This bracket holds the upright hip servo at a corner of a walking robot's hull and ties in the frame's 4 mm bars; 60 a year, used in wet snow. With the origin on the servo's shaft axis, x toward the hull's end, y out from its side and z up, the 22.8 × 12.2 mm case spans x −16.4 to 6.4 and z from −14, with ears resting at z 5.4 (holes at x 9 and −19) and its lead leaving at x 6.4, z −11; the hull's walls lie at y −8.5 and x −11, with pilot holes at x −27.5 and y −14, both at z 2.25, and bars arrive at x −33 (on y 1) and y −20.5 (on x 5), each at z −11.75 and 18.25. A fork with 11 mm wide, round-ended arms swings above z 15 and below −18.5, turning on an M3 pivot underneath, and brings 7.5 N from a foot 77 mm out and 0.34 N m of servo torque.

Servo, pivot and four bars must keep their places on one piece, so I print it in PETG with its floor on the bed.

The servo's pocket has 0.2 mm play and is open outward, so the servo slides in from the side. Both ear screws bite in solid posts; the front post is cut away below for the lead. The floor ends at z −18, 0.5 mm above the fork, and holds the pivot's insert. Above the servo's ears the wall behind it is only 2.2 mm thick, which leaves 0.8 mm to the fork's round end.

A post and a lug carry the bars in blind holes, 4.3 mm wide and 6 mm deep. Both are hollow toward the hull, with gabled roofs that print without support.

One screw goes into each hull wall, so the two hold the bracket in both directions. Their heads are sunk to leave 3 mm of plastic under them.

The part in CadQuery (millimetres):

```python
"""Corner mount A."""

import math
import cadquery as cq

FIT = 0.2  # play a side in a printed pocket
LEAD = 0.4  # lead-in chamfer
SMALL = dict(d=2.2, pilot=1.9, clear=2.5, head=4.8)  # thread-forming screw 2.2
LARGE = dict(d=2.9, pilot=2.5, clear=3.3, head=6.2)  # thread-forming screw 2.9
INSERT_D = 4
ROD_HOLE = 4.3
ROD_SEAT = 6
MICRO = dict(length=22.8, width=12.2, mid=5, ear_length=32.4, ear_holes=[(-9, 0), (19, 0)], ear_screw=SMALL,
             bottom=-14, seat=5.4, cheek_out=19, back=-18, idler_out=-22.5)
LIFT_Z = 67  # hip lift axes above the floor
CORNER_HIP = (107, 58.5)
FORK_MID = (MICRO["cheek_out"] + MICRO["idler_out"]) / 2
SWING_Z = LIFT_Z - FORK_MID
LINK_END = -11.5
TUB_X = 96
TUB_Y = 50
TUB_TOP = 91.6
DECK_SCREW_Y = 44.5
RAIL_Y, RAIL_X, RAIL_Z = 59.5, 112, (57, 87)
POST_X, POST_Y, POST_R = 74, 63.5, 5  # the corner mount's post for the side rails
LUG_X, LUG_Y = (108, 116.5), 38  # its lug for the end rails
POST_WAIST, POST_WAIST_Z, POST_LOBE = 1.4, (62, 82), (5.5, 1.8)  # the post is waisted between the rails, and has a lobe on the tub's wall
HOLLOW_W, HOLLOW_DEPTH, POST_HOLLOW_Z, LUG_HOLLOW_Z = 7.5, 5.5, ((53, 66), (76, 89.5)), ((61, 67), (75, 83))
CORNER_SCREW = (79.5, 71)
FOOT_SCREW_Z = 71
COVER_Y = 39
SWING_NOTCH = (112.5, 46.5, 56)  # the swing lead's notch in a corner mount
CORNER_SINK = 10.5
FOOT_T = 3
X, Y, Z = cq.Vector(1, 0, 0), cq.Vector(0, 1, 0), cq.Vector(0, 0, 1)


def block(x, y, z):
    """A box between two values on each axis."""
    return cq.Workplane().box(x[1] - x[0], y[1] - y[0], z[1] - z[0], centered=False).translate((x[0], y[0], z[0]))


def pad(points, axis, span):
    """An outline extruded along an axis from span[0] to span[1]; its coordinates are the two other axes."""
    plane, sign = {"x": ("YZ", 1), "y": ("XZ", -1)}[axis]
    return cq.Workplane(plane).workplane(offset=sign * span[0]).polyline(points).close().extrude(sign * (span[1] - span[0]))


def bore(at, along, d, depth, lead=LEAD):
    """A hole with a lead-in at its mouth."""
    side = cq.Vector(along.y, along.z, along.x)
    mouth = [(d / 2 + lead, 0), (d / 2, lead)] if lead else [(d / 2, 0)]
    return (
        cq.Workplane(cq.Plane(origin=at, xDir=side, normal=side.cross(along)))
        .polyline([(0, 0), *mouth, (d / 2, depth), (0, depth)]).close()
        .revolve(360, (0, 0, 0), (0, 1, 0))
    )


def pilot(at, along, screw, depth):
    return bore(at, along, screw["pilot"], depth, (screw["d"] - screw["pilot"]) / 2)


def clearance(at, along, screw, depth, sink):
    return bore(at, along, screw["clear"], depth, 0).union(bore(at, along, screw["head"], sink, 0))


def post(y, z, radius, x):
    """A rail post: its upper corner at y[1] is round."""
    side = math.copysign(1, y[1] - y[0])
    return (
        cq.Workplane("YZ", origin=(x[0], 0, 0))
        .moveTo(y[0], z[0])
        .lineTo(y[1] - 1.5 * side, z[0])
        .lineTo(y[1], z[0] + 1.5)
        .lineTo(y[1], z[1] - radius)
        .tangentArcPoint((y[1] - radius * side, z[1]), relative=False)
        .lineTo(y[0], z[1])
        .close()
        .extrude(x[1] - x[0])
    )


def hollow_points(middle, z):
    """A hollow in a corner mount, with a roof that prints without support."""
    floor, roof = (height - SWING_Z for height in z)
    gable = [(HOLLOW_W / 2, floor), (HOLLOW_W / 2, roof - HOLLOW_W / 3), (HOLLOW_W / 6, roof)]
    return [(middle + x, height) for x, height in gable] + [(middle - x, height) for x, height in gable[::-1]]


def swing_cradle(mount, wall, aft):
    """The floor and ear posts round a swing servo, from the wall behind it; the near post leaves room for the lead."""
    flank, back, seat = MICRO["width"] / 2, MICRO["back"], MICRO["seat"]
    near = MICRO["length"] / 2 - MICRO["mid"] + FIT
    far = -MICRO["length"] / 2 - MICRO["mid"] - FIT  # a swing servo's case points aft
    mount = mount.union(block((aft, near), (wall, flank), (back, seat)))
    mount = mount.union(pad([(wall, seat), (flank, seat), (flank, 0), (-flank, -2 * flank), (wall, -2 * flank)], "x", (near, -LINK_END)))

    # The pocket for a servo with its lead-in, the pilots for its ear screws and the hole for the idler's insert
    floor, lip = MICRO["bottom"] - 0.3, seat - LEAD
    section = [(near, floor), (far, floor), (far, lip), (far - LEAD, seat), (near + LEAD, seat), (near, lip)]
    mount = mount.cut(pad(section, "y", (-flank - FIT, flank)))
    for x, y in MICRO["ear_holes"]:
        mount = mount.cut(pilot((-x, -y, seat), -Z, MICRO["ear_screw"], 8.2))
    return mount.cut(bore((0, 0, back), Z, INSERT_D, floor - back, 0.2))


def make_corner_mount_a():
    """Left front and right rear; its origin is the swing joint."""
    back, (x0, y0) = MICRO["back"], CORNER_HIP
    wall, top, flank = TUB_Y - y0, TUB_TOP - SWING_Z, MICRO["width"] / 2
    ear_end = -MICRO["mid"] - MICRO["ear_length"] / 2 - 0.3
    mount = block((ear_end, LUG_X[1] - x0), (wall, -flank - FIT), (back, top))
    mount = mount.union(post((wall, POST_Y - y0), (back, top), POST_R, (POST_X - x0, ear_end)))
    face, (low, high) = POST_Y - y0, (z - SWING_Z for z in POST_WAIST_Z)
    waist = [(face, low), (face - POST_WAIST, low + 2 * POST_WAIST), (face - POST_WAIST, high - 2 * POST_WAIST), (face, high)]
    mount = mount.cut(pad(waist, "x", (POST_X - x0, ear_end)))
    root, tip = POST_X - x0, POST_X - POST_LOBE[0] - x0
    lobe = [(root, back), (tip, back + POST_LOBE[0]), (tip, high - POST_LOBE[0] / 2), (root, high + POST_LOBE[0] / 2)]
    mount = mount.union(pad(lobe, "y", (wall, wall + POST_LOBE[1])))
    mount = mount.union(post((wall, LUG_Y - y0), (back, top), POST_R, (LUG_X[0] - x0, LUG_X[1] - x0)))
    mount = mount.union(block((TUB_X - x0, TUB_X + FOOT_T - x0), (COVER_Y + 1 - y0, wall), (back, FOOT_SCREW_Z + 10 - SWING_Z)))
    mount = mount.union(block((TUB_X - x0, LUG_X[0] - x0), (COVER_Y + 6 - y0, wall), (back, back + 3)))
    for z in POST_HOLLOW_Z:
        mount = mount.cut(pad(hollow_points(CORNER_SCREW[0] - x0, z), "y", (wall, wall + HOLLOW_DEPTH)))
    for z in LUG_HOLLOW_Z:
        mount = mount.cut(pad(hollow_points((LUG_Y + TUB_Y) / 2 - y0, z), "x", (LUG_X[0] - x0, LUG_X[0] + HOLLOW_DEPTH - x0)))
    mount = swing_cradle(mount, wall, ear_end)
    mount = mount.cut(block((SWING_NOTCH[0] - x0, LUG_X[1] - x0), (SWING_NOTCH[1] - y0, -flank + 2), (back, SWING_NOTCH[2] - SWING_Z)))
    for z in RAIL_Z:
        mount = mount.cut(bore((POST_X - x0, RAIL_Y - y0, z - SWING_Z), X, ROD_HOLE, ROD_SEAT))
        mount = mount.cut(bore((RAIL_X - x0, LUG_Y - y0, z - SWING_Z), Y, ROD_HOLE, ROD_SEAT))
    mount = mount.cut(clearance((CORNER_SCREW[0] - x0, POST_Y - y0, CORNER_SCREW[1] - SWING_Z), -Y, LARGE, POST_Y - TUB_Y, CORNER_SINK))
    mount = mount.cut(clearance((LUG_X[1] - x0, DECK_SCREW_Y - y0, FOOT_SCREW_Z - SWING_Z), -X, SMALL, LUG_X[1] - TUB_X, LUG_X[1] - TUB_X - FOOT_T))
    return mount


result = make_corner_mount_a()
```
